Tray of a slide-out battery for a toy aircraft; a flat lid is bonded on top. Datum: x from the centre plane, y rearward, z up from the floor.

- The bay's mouth is 28.4 mm wide. Rails carry the module at z = 18.05, and stops meet its front at y = -2.6. The aircraft's tail ends at y = 44.4.
- The lid's joint is at z = 30.05. Its latch tongue, 15 mm wide, reaches y = 52 with its underside at z = 29.5, and is pressed down to release.
- Contents: a cell 25 x 37 x 9, centred at y = 24.1, of which the front 4 mm is its taped protection board, 23 wide and 5 high, with 2 mm free beneath it; a two-pole socket, 5 high, in the front wall, centred at z = 23.6, with grooves at x = -3.1 and 3.8; an upright charging board 9 x 0.8 x 10 at (7.9, 3.7), its Micro-USB shell, 2.6 x 7.5, opening in the +x flank at (y, z) = (2, 24).

Users pull it out with thumb and finger, then plug in the charger. 200,000 a year.

The tray protects a soft cell in a narrow bay, so its walls must be thin. It is injection moulded in ABS, which also bonds to the lid with solvent. Outside it is 28 mm wide, with 0.2 mm of play on each side, and 0.9 mm walls leave about 26 mm for the 25 mm cell. The lower edges are rounded.

A finger needs something to pull against. A hollow heel 15 mm wide stands out of the tail to y = 52, under the tongue, with three grip ribs below. Its top slopes away, so the tongue has room to dip.

Notches open to the rim take the battery socket, the tongue and the USB shell. Everything drops in from above, and the mould needs no slides. The steel in the heel's hollow leaves upward, so the rear wall's outer face there leans 0.6° the other way from the tray's other outer faces, right up to the tongue's notch. If it narrowed downward with them, it would make an undercut of 0.09 mm. The lean makes the wall about 1.1 mm thick at its foot. The socket's notch fits its two grooves. An L-shaped wall, about 2.8 mm high, stands behind and beside the charging board and takes the push of the plug, so glue alone doesn't carry it.

The part in CadQuery (millimetres):

```python
"""Battery case."""

import math
import cadquery as cq

TOP_WALL = 0.95
SHUT_OFF = 3  # lean of the edges along which the mould's halves shut on each other
RIB_DRAFT = 0.6
RIB = 1.1
GAP = 0.1  # between fixed mouldings
BATTERY_W, BATTERY_Y, BATTERY_Z = 28, (-2.5, 44.5), (18.1, 31)
CASE_WALL = 0.9
CHARGER, CHARGER_AT = (9, 0.8, 10), (7.9, 3.7)
USB = (5.4, 2.6, 7.5)  # the shell of a Micro-USB B socket
CELL = (25, 37, 9)
CELL_Y = 24.1
CONTACT = (9, 6, 5)
CONTACT_Z = 23.6
CONTACT_NECK = (-3.1, 3.8)
TONGUE_W = 15
TONGUE_END = 52
TONGUE_STOP = 27.7
GRIP_RIBS = (47, 49.1, 51.2)


def prism(x0, x1, y0, y1, z0, z1, angle=RIB_DRAFT, at=None, r=0):
    """An oblong extruded from z0 to z1, narrowing by the draft angle on its way; it has its own size at the height at."""
    at = z0 if at is None else at
    grow = abs(at - z0) * math.tan(math.radians(angle))
    plan = cq.Sketch().rect(x1 - x0 + 2 * grow, y1 - y0 + 2 * grow)
    if r:
        plan = plan.vertices().fillet(r + grow)
    middle = ((x0 + x1) / 2, (y0 + y1) / 2, z0)
    return cq.Workplane("XY", origin=middle).placeSketch(plan).extrude(z1 - z0, taper=angle)


def block(x0, x1, y0, y1, z0, z1):
    return cq.Workplane("XY", origin=(x0, y0, z0)).box(x1 - x0, y1 - y0, z1 - z0, centered=False)


def across(profile, x=70):
    """A (y, z) profile extruded along x, to both sides."""
    return cq.Workplane("YZ").polyline(profile).close().extrude(x, both=True)


LID_Z = BATTERY_Z[1] - TOP_WALL


def battery(z0, z1, at=None, inset=0):
    return prism(-BATTERY_W / 2 + inset, BATTERY_W / 2 - inset, BATTERY_Y[0] + inset, BATTERY_Y[1] - inset, z0, z1, at=at, r=2)


def battery_notches():
    """For the power socket, the tongue and the charging socket."""
    _, wide, high = USB
    y = CHARGER_AT[1] - (CHARGER[1] + wide) / 2
    sill = BATTERY_Z[0] + CASE_WALL + CHARGER[2] / 2 - high / 2 - GAP
    return [
        block(CONTACT_NECK[0] - 0.02, CONTACT_NECK[1] + 0.02, BATTERY_Y[0] - 1, BATTERY_Y[0] + 2, CONTACT_Z - CONTACT[2] / 2, 35),
        block(-TONGUE_W / 2 - 0.4, TONGUE_W / 2 + 0.4, BATTERY_Y[1] - 2, BATTERY_Y[1] + 1, TONGUE_STOP, 35),
        prism(BATTERY_W / 2 - 1.5, BATTERY_W / 2 + 1, y - wide / 2 - GAP, y + wide / 2 + GAP, 35, sill, SHUT_OFF, at=sill),
    ]


def grip_ribs(z, way):
    return [
        across([(y - 0.7, z), (y + 0.7, z), (y + 0.5, z + way * 0.6), (y - 0.5, z + way * 0.6)], TONGUE_W / 2 - 0.4)
        for y in GRIP_RIBS
    ]


def over_heel():
    """All above the heel's slope, which leaves the tongue room to dip."""
    return across([
        (BATTERY_Y[1] - 0.5, TONGUE_STOP - 1.6),
        (TONGUE_END + 1, BATTERY_Z[0] + 1.5),
        (TONGUE_END + 1, 40),
        (BATTERY_Y[1] - 0.5, 40),
    ])


def heel(wall=0):
    """The grip under the tongue, or the room in it: a scoop that stands out of the stern."""
    body = prism(
        -TONGUE_W / 2 + wall, TONGUE_W / 2 - wall, BATTERY_Y[1] - 2, TONGUE_END - wall,
        LID_Z, BATTERY_Z[0] + wall, at=BATTERY_Z[0],
    )
    # the steel over the heel leaves upward, so the tray's rear wall thickens toward its foot there
    rear_wall = battery(BATTERY_Z[0], BATTERY_Z[1], at=BATTERY_Z[1])
    if not wall:
        return body.cut(over_heel().cut(rear_wall))
    return body.cut(rear_wall).edges("not >Z").fillet(wall / 2)


floor, (x, y), (w, t, _) = BATTERY_Z[0] + CASE_WALL, CHARGER_AT, CHARGER

part = battery(LID_Z, BATTERY_Z[0]).faces("<Z").edges().fillet(1.5 * CASE_WALL)
for solid in [heel(), *grip_ribs(BATTERY_Z[0], -1)]:
    part = part.union(solid)

room = battery(LID_Z, floor, inset=CASE_WALL).faces("<Z").edges().fillet(CASE_WALL / 2)
for solid in [room, heel(CASE_WALL), *battery_notches()]:
    part = part.cut(solid)

rib_y = CELL_Y - CELL[1] / 2 + 1
part = part.union(prism(-5, 5, rib_y, rib_y + RIB, BATTERY_Z[0] + 0.5, BATTERY_Z[0] + 2.3, at=BATTERY_Z[0] + 2.3))

# a corner that takes the push on the charging board
corner_x, corner_y = x - w / 2 - 0.03, y + t / 2 + 0.03
corner = (
    cq.Workplane("XY", origin=(0, 0, floor - 0.4))
    .polyline([
        (corner_x - CASE_WALL, y - t / 2),
        (corner_x, y - t / 2),
        (corner_x, corner_y),
        (x + w / 2 + 1, corner_y),
        (x + w / 2 + 1, corner_y + CASE_WALL),
        (corner_x - CASE_WALL, corner_y + CASE_WALL),
    ])
    .close()
    .extrude(3.2)
)

result = part.union(corner)
```
